Design the plate that carries the forearm's roll servo, at the back of an open elbow frame. The roll axis is the datum, seen from behind with up as up.

A 5 mm acrylic side plate stands with its inner face 11.6 mm to one side of the axis; you may cut into it. A 3 mm brace will be cemented to your plate's front, flush with the frame's top, 11 mm above the axis. The micro servo's ears rest on your rear face. Its case is 22.8 x 12.2, its middle 5.3 mm from the axis, on the side away from the side plate, with two M2 ear holes 27.8 apart.

Your rear face is 42 mm behind the elbow axis, which lies 31 below the roll axis. The upper arm, 50 wide, swings about it 78° each way from square and must clear. Two flat leads, 3.3 x 1.1 each, pass along the side plate. Stall torque is 0.15 N m. Ten a year.

The ear bolts see only 0.15 / 0.0278 = 5.4 N, so fit and clearance decide this plate. It's 5 mm acrylic, laser-cut, thick enough to give a good cemented edge against the side plate.

It runs 34 mm out from the side plate, which leaves 2.1 mm of sheet beyond the far bolt hole. Its lower edge is 11 mm below the axis. There its front corner would touch the upper arm at about 82°, so the 78° swing stays clear.

The servo's window is 23.3 x 12.7. The two bolt holes are 2.2 mm, a close fit on M2. In sheet this thick the laser's taper would spoil that, so they're drilled afterwards in a jig. Then the plate is annealed for two hours at 80 °C, before any cement touches it, or its edges would craze.

A tab 10 wide goes through the side plate at the axis's height and sets the plate's position. A notch of 3 x 4 in the lower corner holds both leads, side by side, against the side plate and out of the upper arm's way.

The part in build123d (millimetres):

```python
"""Box rear, drawn as seen from the front: x leads away from the side plate, y up, z forward. The origin is where the roll axis meets the rear face."""

from types import SimpleNamespace
from build123d import *

THICK = 5
CORNER = 1.5  # radius of the plates' free corners
M3, M2 = 3, 2
STANDARD = SimpleNamespace(  # standard-size hobby servo, 25-tooth spline
    length=40.4, width=20, ears=54.5, ear_t=2.5, hole_pitch=49.5, hole_rows=(-5, 5), hole=4.4, up=10, down=26.7, nose=10.1,
    boss=13, boss_h=1.6, cover=10, spline=5.9, teeth=25, spline_h=3.8, screw=M3, wire=1.3,
    hub=9, arms=4, reach=15, arm_w=6, arm_t=2.5, horn_r=11.5, spare_r=(6.5, 9), rib=1.5, boot=1.5)
MICRO = SimpleNamespace(  # 9 g micro servo, 21-tooth spline
    length=22.8, width=12.2, ears=32.3, ear_t=2.5, hole_pitch=27.8, hole_rows=(0,), hole=2.2, up=6.8, down=15.9, nose=6.1,
    boss=11.6, boss_h=4, cover=5.6, spline=4.8, teeth=21, spline_h=3, screw=M2, wire=1.1,
    hub=6.8, arms=2, reach=7.5, arm_w=4.4, arm_t=1.5, horn_r=5.5, spare_r=(), rib=0, boot=0)
WINDOW_PLAY = 0.5
RIB_SLOT_W = 2.5  # in both ends of a standard servo's window: takes the rib, so that the ear lies flat on the plate
HORN_CAP = 1.2  # a horn's wall over the spline's end
for servo in (STANDARD, MICRO):
    servo.middle = servo.nose - servo.length / 2
    servo.tip = servo.up + servo.boss_h + servo.spline_h
    servo.face = servo.tip + HORN_CAP  # the horn's outer face
    servo.ear_holes = [(servo.middle + side * servo.hole_pitch / 2, y) for side in (-1, 1) for y in servo.hole_rows]
CHEEK_X = 13  # from the base's axis to the plate face that the shoulder servo's ears lie on; the places across the arm are counted from here
ARM_X = CHEEK_X + STANDARD.ear_t - STANDARD.face  # the upper arm's far face
BOX_X = ARM_X + STANDARD.ear_t - STANDARD.face  # the side plate's inner face
BOX_TOP = 42
BOX_FLOOR = 20
BOX_TAB = 10
REAR_PLATE_W = 34
LEAD_NOTCH_W, LEAD_NOTCH_H = 3, 4  # in both end plates: holds the wrist's two leads against the side plate, away from the upper arm
ROLL_X, ROLL_V = ARM_X - THICK / 2, 31  # over the middle of the upper arm


def patch(x0, x1, y0, y1, mode=Mode.ADD):
    """A rectangle between its edges."""
    with Locations(((x0 + x1) / 2, (y0 + y1) / 2)):
        Rectangle(abs(x1 - x0), abs(y1 - y0), mode=mode)


def holes(places, d):
    with Locations(*places):
        Circle(d / 2, mode=Mode.SUBTRACT)


def round_off(sketch, corners, radius=CORNER):
    fillet([sketch.vertices().sort_by_distance((x, y, 0))[0] for x, y in corners], radius)


def servo_seat(servo, at, turn, hole):
    """The window and the ear holes for a servo whose output lies at `at`."""
    with Locations(Location((*at, 0), turn)):
        with Locations((servo.middle, 0)):
            Rectangle(servo.length + WINDOW_PLAY, servo.width + WINDOW_PLAY, mode=Mode.SUBTRACT)
            if servo.rib:
                SlotOverall(servo.ears + servo.rib, RIB_SLOT_W, mode=Mode.SUBTRACT)
        holes(servo.ear_holes, hole)


def box_end(sketch, width):
    """An end plate of the box about the roll axis, with its tab for the side plate and the notch for the leads."""
    near, low, high = BOX_X - ROLL_X, BOX_FLOOR - ROLL_V, BOX_TOP - ROLL_V
    patch(near, near + width, low, high)
    round_off(sketch, [(near + width, low), (near + width, high)])
    patch(near - THICK, near, -BOX_TAB / 2, BOX_TAB / 2)
    patch(near, near + LEAD_NOTCH_W, low, low + LEAD_NOTCH_H, Mode.SUBTRACT)


with BuildPart() as plate:
    with BuildSketch() as outline:
        box_end(outline, REAR_PLATE_W)
        servo_seat(MICRO, (0, 0), 180, MICRO.hole)
    extrude(amount=THICK)

result = plate.part
```
